- Axle for a plastic pulley that guides cables in a mast head.
- Arm: 15 mm plate with a 25 mm hole; it supports one end only.
- Pulley: 44 mm wide, 25 mm bore, running directly on this part. It needs about 0.5 mm of play at each side.
- Beyond the pulley, a chain sheave leaves 8 mm free past the pulley's outer play.
- Load: about 150 N from the cables, at the pulley's middle.
- Motion: some three slow turns for each full lift, without lubrication.
- The pulley must come off for repair with ordinary tools.
- Yearly need: 200.

The pin must sit fast in the arm, yet let the pulley turn and come off. So it has two diameters.

The first 14 mm are 25.05 mm thick and press into the arm's hole. A short taper then leads down to 24.8 mm, which leaves 0.2 mm of running play in the pulley. A head, 32 mm across and 5 mm thick, stops against the arm's far side.

A groove for a standard 25 mm circlip begins 60 mm from the head: 15 for the arm, 44 for the pulley and 1 for play. The pin ends 4 mm further on, inside the free room.

For repair, the pulley can't slide off the pin. It would have to move 49 mm to leave it, and the sheave stops it after 9. The sheave can't go first, for it comes off toward the pulley. So the pin must leave on the head's side, but 4 mm behind its end are too few for a punch, and a plain head would offer no grip. The head therefore has an M12 thread in its middle, 24 mm deep, tapped in a counter-spindle or a second chucking. A screw draws the pin into a tube that stands on the arm round the head. The thread's hole runs through the pressed length and makes it a little softer. The press fit, about 140 MPa on 1100 mm² at a friction of 0.12, asks for some 18.5 kN, which an M12 screw of class 8.8 bears.

The circlip has to come off before that, and only 6.8 mm lie between it and the sheave. Try angled pliers there first; if they don't get in, take a retaining ring that is pushed on from the side, with a groove to suit.

Strength is no issue: 150 N on a 22.5 mm lever gives about 2 MPa. C45 turns to a smooth surface for the dry plastic bore, and turning makes every feature but the head's thread in one bar job.

The part in FreeCAD (millimetres):

```python
"""Pulley pin."""

import math
import FreeCAD as App
import Part
from FreeCAD import Vector

PULLEY_W = 44
PULLEY_ARM_T = 15
PULLEY_GRIP = PULLEY_ARM_T + PULLEY_W + 1
COARSE = {12: 1.75}
UP = Vector(0, 0, 1)


def tan(a):
    return math.tan(math.radians(a))


def turned(profile, at=Vector(0, 0, 0)):
    """Revolves a profile of (radius, height)."""
    points = [Vector(x, 0, z) for x, z in profile]
    face = Part.Face(Part.makePolygon(points + points[:1]))
    return face.revolve(Vector(0, 0, 0), UP, 360).translated(at)


def tap(d, at, depth, pitch=None):
    """A blind tapped hole, drilled three pitches deeper than its thread."""
    pitch = pitch or COARSE[d]
    core, end = (d - pitch) / 2, depth + 3 * pitch
    return turned([(0, 0), (d / 2, 0), (d / 2, depth), (core, depth), (core, end), (0, end + core / tan(59))], at)


seat, r, end = 12.525, 12.4, PULLEY_GRIP
part = turned([(0, -5), (15, -5), (16, -4), (16, 0), (seat, 0), (seat, PULLEY_ARM_T - 1), (r, PULLEY_ARM_T), (r, end),
               (11.95, end), (11.95, end + 1.3), (r, end + 1.3), (r, end + 3.5), (r - 0.5, end + 4), (0, end + 4)])
part = part.cut(tap(12, Vector(0, 0, -5), 24))  # a screw in the head draws the pin out of the arm

result = part
Part.show(result)
```
